- Fixed top of a robot's front body: it carries the lid's hinges and a lidar, and reaches forward as the roof of a camera hood. 20 a year, outdoors.
- Datum: x forward from the waist, y left.
- Underneath, with 5.8 mm holes reached only from below: a wall flange to x = 35, holes (23, ±250); ribs, holes (91, 142), (270, 95), (97, -141), (276, -93).
- Side brackets: M5 from above at (58, ±382). Side panels end at y ±412.
- Two 102 mm hinges: M4 at x = 95, y ±312, ±348, ±384. Each pulls with up to 92 N at its pin, x = 115.
- Lidar: M2.5 from below, 43 mm square about (79, 0). Its lead's grommet: 16 mm hole at (46, 52).
- Welded underneath, both of 2 mm sheet: the hood's skirt, 52 mm deep, about 1 mm inside the hood roof's edge from x = 172 to its tip; the camera's bracket, x = 280 to 312, y ±62.
- The lid starts at x = 117, and its rear flange leans back to x = 114. Its notch for the hood is y ±181 wide at x = 174, ±89 at x = 350.
- The rear body's face is at x = -5.

Deck and hood roof are one piece of 2 mm 5052-H32, so no seam lies over the camera. It starts at x = 5, spans the full 824 mm, and narrows into a tongue, y ±178 to ±87 at x = 347, about 3 mm inside the lid's notch. Its corners are rounded to a 2 mm radius: left sharp, the outer ones, at (5, ±412), (108, ±412) and (347, ±87), can cut a hand.

The hinges load it most. Each pulls 80 mm ahead of the wall's flange: 92 x 80 = 7.4 N m over the hinge's 102 mm, or 108 MPa in flat sheet. That holds, but the edge would flex, so a 20 mm flange turns down under each hinge at x = 112, 2 mm short of the lid's own flange.

At the wall and ribs the six holes are 5 mm, for studs pressed in flush; nuts go on from below and the top stays smooth. The hinge holes are 5.4 mm, for press-in M4 nuts. The deck is powder coated after welding.

CAD program (build123d, mm):

```python
"""Front deck."""

import math
from itertools import pairwise
from build123d import *

SIDES = (-1, 1)


def tan(degrees):
    return math.tan(math.radians(degrees))


SHEET = 2  # every inside bend radius is one thickness
CORNER_R = 2
CLEAR = {2.5: 2.9, 3: 3.4, 4: 4.8, 5: 5.8, 6: 6.6, 8: 9, 10: 11}  # ISO 273; coarse for M4 and M5, which join bent sheets
CLINCH = {3: (4.2, 6.3, 1.5), 4: (5.4, 7.9, 2), 5: (6.4, 8.7, 2), 6: (8.7, 11, 4)}  # hole, body, height
GROMMET_HOLE = 16
HALF_W = 412
INNER_W = HALF_W - SHEET
GAP = 5  # each body's share of the gap at the waist
CORNER_HOLE = 28
HINGE_X = 115
HINGE_Y = 348
HINGE_HOLES = [(20, y) for y in (-36, 0, 36)]
LID_GAP = 3
DECK_SCREW_X = 58
DECK_STUDS = [(23, -250), (23, 250)]
DECK_FLANGE_H = 20
HOOD_RIB_Y = 165
HOOD_RIB_TOE = 15
HOOD_RIB_FLANGE = 24
HOOD_RIB_STUDS = (90, 275)
HOOD_ROOT = (173, 178)
HOOD_TIP = (347, 87)
LIDAR_X = 79
LIDAR_PITCH = 43
LIDAR_GROMMET = (46, 52)


def plan(half):
    """A symmetric plan from its one half, given from the waist outward."""
    return [*((x, -y) for x, y in half), *half[::-1]]


def hood_rib_frame(side):
    """x runs along the middle of the rib's flange, from where it would meet the wall."""
    return Pos(GAP + SHEET, side * HOOD_RIB_Y, 0) * Rot(0, 0, -side * HOOD_RIB_TOE)


def hood_rib_place(side):
    """Its web stands against the wall."""
    web = HOOD_RIB_FLANGE / 2 - SHEET * (side > 0)
    return hood_rib_frame(side) * Pos(-side * web * tan(HOOD_RIB_TOE), 0, 0)


def hinge_holes(leaf):
    return [(leaf * x, side * HINGE_Y + y) for side in SIDES for x, y in HINGE_HOLES]


LIDAR_SCREWS = [(LIDAR_X + i * LIDAR_PITCH / 2, j * LIDAR_PITCH / 2) for i in SIDES for j in SIDES]
CORNER_Y = INNER_W - CORNER_HOLE
RIB_STUDS = [tuple((hood_rib_place(side) * Pos(x, 0, 0)).position)[:2] for side in SIDES for x in HOOD_RIB_STUDS]


def strip(points, t=SHEET):
    """The section of a bent sheet: the points lie on one face, and the metal to their left."""
    line = [Vector(p) for p in points]
    left = [Vector(a.Y - b.Y, b.X - a.X).normalized() for a, b in pairwise(line)]
    far = [p + (m + n) * (t / (1 + m.dot(n))) for p, m, n in zip(line, [left[0], *left], [*left, left[-1]])]
    with BuildSketch() as section:
        Polygon(*line, *far[::-1], align=None)
        for p, q, m, n in zip(line[1:], far[1:], left, left[1:]):
            inside, outside = (q, p) if m.cross(n).Z > 0 else (p, q)
            fillet(section.vertices().sort_by_distance(inside)[0], t)
            fillet(section.vertices().sort_by_distance(outside)[0], 2 * t)
    return section.sketch


edge, inner, outer = HINGE_X - LID_GAP, HOOD_ROOT[1] + 2 * LID_GAP, INNER_W - 1
bend = edge - 2 * SHEET
with BuildPart() as deck:
    with BuildSketch() as face:
        Polygon(*plan([(GAP, HALF_W), (bend, HALF_W), (bend, HOOD_ROOT[1]), HOOD_ROOT, HOOD_TIP]), align=None)
        fillet(face.vertices(), CORNER_R)  # so that the corners don't cut
        with Locations(*[(DECK_SCREW_X, side * CORNER_Y) for side in SIDES]):
            Circle(CLEAR[5] / 2, mode=Mode.SUBTRACT)
        with Locations(*[(HINGE_X + x, y) for x, y in hinge_holes(-1)]):
            Circle(CLINCH[4][0] / 2, mode=Mode.SUBTRACT)
        with Locations(*DECK_STUDS, *RIB_STUDS):  # flush studs
            Circle(2.5, mode=Mode.SUBTRACT)
        with Locations(*LIDAR_SCREWS):
            Circle(CLEAR[2.5] / 2, mode=Mode.SUBTRACT)
        with Locations(LIDAR_GROMMET):
            Circle(GROMMET_HOLE / 2, mode=Mode.SUBTRACT)
    extrude(amount=-SHEET)
    for side in SIDES:  # a flange stiffens it under each hinge
        extrude(Plane.XZ.offset(side * (inner + outer) / 2) * strip([(edge, -DECK_FLANGE_H), (edge, 0), (bend - SHEET, 0)]), (outer - inner) / 2, both=True)

result = deck.part
```
